An ice room sits in the inner side of a refrigerator's left door. Design the shell of the small door that closes it.

Datum: its vertical hinge axis, 8 mm off the face round the room; "out" means away from that face. The opening runs from 32 to 285 mm left of the axis and is 263 mm high. An ice bin stands 89 mm out. A 22 mm insulating lining will go inside the shell, and its rim seals on the face.

Two hinge plates take 3 mm pins. From the opening's lower edge, the lower plate's top is at 58 mm and the upper one's underside at 213.5 mm. A steel disc 1 mm thick on the face, 255 mm left and 34 mm below the opening, awaits a 20 × 2 mm magnet.

It must open 110 degrees and stop by itself. Shelves begin 124 mm out. Nothing may lie over 430 mm from the big door's pivot, 363 mm left of the axis and 130 mm toward the kitchen. −18 °C inside, 3 °C outside. 100,000 a year.

The bin and lining need depth, while the shelves and the big door's swing limit it. The shell ends 119 mm out, 5 mm short of the shelves, with 5.5 mm between lining and bin. Its 12 mm rounded edge keeps the worst corner about 424 mm from the big door's pivot, inside the 430 mm.

It is one ABS moulding, 297 × 306 mm at the mouth, with 2.5 mm walls and 2 degrees of draft. It overlaps the opening by about 22 mm all round, enough for the lining's rim to seal on the face.

Two 5 mm thick ears carry the pins. One stands on the lower hinge plate, the other lies under the upper one. They reach past the pins as heels, cut so that they land flat on the face at 110 degrees; no separate stop is needed.

A tab below the lower edge holds the magnet over its disc, at the side away from the hinge, where it has the longest lever.

The model, in CadQuery:

```python
"""Ice cover, drawn in its place in the refrigerator.

The origin is on the floor, in the middle of the cabinet's front; x runs to the right as seen from the kitchen, y out from the face, z up.
The hinge axis stands at ICE_HINGE, the face round the room at y = BULGE_Y, and the opening's lower edge at z = 1372.
"""

import cadquery as cq

WALL = 2.5
BULGE_Y = 73
ICE_COVER = (-372, -75, 1350, 1656)
ICE_COVER_Y = (76, 200)
ICE_HINGE = (-65, 81)
ICE_HINGE_Z = (1430, 1580)
ICE_SWING = 110
CATCH = (-320, 1338)
ICE_EAR_L = 18  # the ice door's ears reach past their pins, as heels


def mouth(x, z):
    """The plane of the cover's mouth, centred on x and z and facing into the cover."""
    return cq.Workplane("ZX", origin=(x, ICE_COVER_Y[0], z))


def shell_body(inset, r, edge):
    """A drafted block with round corners and a round far rim."""
    x0, x1, z0, z1 = ICE_COVER
    outline = cq.Sketch().rect(z1 - z0 - 2 * inset, x1 - x0 - 2 * inset).vertices().fillet(r)
    return (
        mouth((x0 + x1) / 2, (z0 + z1) / 2)
        .placeSketch(outline)
        .extrude(ICE_COVER_Y[1] - ICE_COVER_Y[0] - inset, taper=2)
        .faces(">Y")
        .edges()
        .fillet(edge)
    )


tub = shell_body(0, 30, 12).cut(shell_body(WALL, 30 - WALL, 12 - WALL))

liner = (
    cq.Workplane("XY")
    .box(40, BULGE_Y - ICE_HINGE[1] + 20, ICE_COVER[3] - ICE_COVER[2], centered=False)
    .translate((-20, -20, ICE_COVER[2]))
    .rotate((0, 0, 0), (0, 0, 1), ICE_SWING)
    .translate((*ICE_HINGE, 0))
)

catch = mouth(*CATCH).rect(28, 30).extrude(WALL).edges("|Y").fillet(2)

result = tub.union(catch)
ear_x = (ICE_COVER[1] - 2, ICE_HINGE[0] + 6)
for z in ICE_HINGE_Z:
    ear = (
        mouth(sum(ear_x) / 2, z + 2.5)
        .rect(5, ear_x[1] - ear_x[0])
        .extrude(ICE_EAR_L, taper=0.5)
        .cut(liner)  # their heels stop it, flat on the face round the room
    )
    result = result.union(ear)

for z in ICE_HINGE_Z:
    pin_hole = cq.Workplane("XY", origin=(*ICE_HINGE, z - 1)).circle(3 / 2).extrude(6.2)
    result = result.cut(pin_hole)
```
